- Holds the rotor of a drone motor true in its bearings and keeps the propeller from lifting it out.
- Datum: z = 0 at the underside of the lower bearing.
- Two 6901 ball bearings (12 mm bore) at z = 0 to 6 and 18 to 24, with a spacer between their inner rings.
- The rotor's hub stands on the upper inner ring, from z = 24 to 39, with an 11.97 mm bore to be pressed on.
- The propeller's lower plate lies on the hub: 3 mm thick, with a 16.2 mm hole that must be centred.
- Lift: 132 N upward. Drive torque goes from hub to propeller directly, not through this part.
- The stack of rings must be clamped at any tolerance, from below.
- Up to 3,400 rpm, in water and pesticide.
- 60,000 a year.

No drive torque passes here, so strength is easy and corrosion decides: free-cutting 303 stainless, turned from bar in one chucking so that journal and head share an axis.

The journal is 12.005 mm, a light press in the bearings and 0.035 mm over the hub's bore. On top a 16 mm head, 2.5 mm high, does two jobs. Its underside holds the hub down against the lift, and its rim centres the propeller plate, staying 0.5 mm below the plate's top.

The lower end stops at z = 0.5, inside the bearing. A washer there then always meets the inner ring before the shaft, so the screw clamps rings, spacer and hub together. The thread is M5, 11 mm deep, which takes a 10 mm screw through a 2 mm washer. A 0.5 mm chamfer starts the press fit.

CAD program (CadQuery, mm):

```python
"""Motor shaft, head up. Here z = 0 is the shaft's lower end, which lies at z = 0.5 from the brief's datum."""

import cadquery as cq

SHAFT_D = 12
HUB_Z = 39
PILOT_D = 16
PITCH = {3: 0.5, 4: 0.7, 5: 0.8, 6: 1}


def turned(points):
    """A body of revolution about z from (r, z) corners."""
    return cq.Workplane("XZ").polyline(points).close().revolve(360, (0, 0, 0), (0, 1, 0))


def tapped(size, thread):
    """A tapped hole, drilled far enough for the tap's lead."""
    d = size - PITCH[size]
    depth = thread + 1.5 * PITCH[size] + 0.35 * size
    mouth = [(d / 2, thread), (size / 2, thread), (size / 2, -0.5)]
    return turned([(0, -0.5), (0, depth), (d / 2, depth - 0.3 * d), *mouth])


JOURNAL_D = SHAFT_D + 0.005
SHAFT_HOLE = tapped(5, 11)
SHAFT_SHORT = 0.5  # the shaft ends inside the lower bearing, so that its screw clamps the inner rings
JOURNAL_L = HUB_Z - SHAFT_SHORT
SHAFT = [(0, 0), (SHAFT_D / 2 - 0.5, 0), (JOURNAL_D / 2, 0.5), (JOURNAL_D / 2, JOURNAL_L), (PILOT_D / 2, JOURNAL_L), (PILOT_D / 2, JOURNAL_L + 2.5), (0, JOURNAL_L + 2.5)]


result = turned(SHAFT).cut(SHAFT_HOLE)
```
